We need the ring that holds a clear protective disc over a viewport and screws in and out by hand, without tools. Quantity: 300 a year.

Take the top of the viewport's boss as height 0, up being outward. The boss is 55 across with a 0.5 chamfer. Inside it is a female SM2 thread, 51.69 x 0.635, 4.2 deep; a ledge follows 5.5 down, which the ring must not touch.

The disc is polycarbonate, 6 thick. Its collar is 48.4 across, from -3.4 to -0.8; its nose is 47.5 across, from -0.8 to 2.6. It grows by 68 ppm/K and must not be squeezed when warm. A hand may push it inward with 200 N.

Keep the view at least 42 mm and stay below height 6. It works in air at 5 to 80 °C.

Hand use asks for grip and a clear stop. The rim is 56 across and 2.6 high, flush with the disc, and carries a straight knurl of 0.6 pitch. Its underside lands on the boss while the 5 mm spigot is still 0.5 mm above the ledge. About 4.5 turns of thread engage.

A lip with a 47.8 bore centres the nose with 0.15 mm of air a side and overlaps the collar by 0.3. Behind it the bore opens to 49.2. That leaves 0.4 mm round the collar for soft silicone, which takes the disc's growth and carries a central push at 0.5 MPa.

At the thread relief the wall is only 0.8 mm. Even the whole 200 N would put only 1.6 MPa there.

The ring is turned from 6061-T6 tube, knurled and threaded before it is bored thin, then anodised black. The bore is masked for the adhesive.

CAD program (CadQuery, mm):

```python
"""Cover ring."""

import cadquery as cq

EDGE_BREAK = 0.2
SM2_D = 51.69
SM2_LENGTH = 5  # the cover's spigot
RELIEF_W = 1.3
VIEW_D = 47.8
RING_D = 56
RING_T = 2.6
KNURL_TEETH = 292  # straight knurl, DIN 82 RAA 0.6
KNURL_DEPTH = 0.25
LIP_T = 3.4
RELIEF_D = 50.8  # thread relief
LEAD_IN = 0.5
DISC_D = 48.4
BOND_LINE = 0.4  # round the collar; it takes up the disc's growth when warm
DISC_SEAT_D = DISC_D + 2 * BOND_LINE

INNERMOST = cq.selectors.RadiusNthSelector(0)
OUTERMOST = cq.selectors.RadiusNthSelector(-1)

# Rim above z = 0, SM2 spigot below, lip and disc seat inside
ring = (
    cq.Workplane("XZ")
    .polyline([
        (DISC_SEAT_D / 2, -SM2_LENGTH), (SM2_D / 2, -SM2_LENGTH), (SM2_D / 2, -RELIEF_W),
        (RELIEF_D / 2, -RELIEF_W), (RELIEF_D / 2, 0), (RING_D / 2, 0), (RING_D / 2, RING_T),
        (VIEW_D / 2, RING_T), (VIEW_D / 2, RING_T - LIP_T), (DISC_SEAT_D / 2, RING_T - LIP_T),
    ])
    .close()
    .revolve(360, (0, 0, 0), (0, 1, 0))
    .faces("<Z").edges(OUTERMOST).chamfer(LEAD_IN)
    .faces("<Z").edges(INNERMOST).chamfer(EDGE_BREAK)
    .edges(OUTERMOST).chamfer(EDGE_BREAK)
    .faces(">Z").edges(INNERMOST).chamfer(EDGE_BREAK)
)

# Knurl: square vees along the rim
knurl = (
    cq.Workplane("XY")
    .polarArray(RING_D / 2, 0, 360, KNURL_TEETH)
    .polygon(4, 2 * KNURL_DEPTH)
    .extrude(RING_T)
)

result = ring.cut(knurl)
```
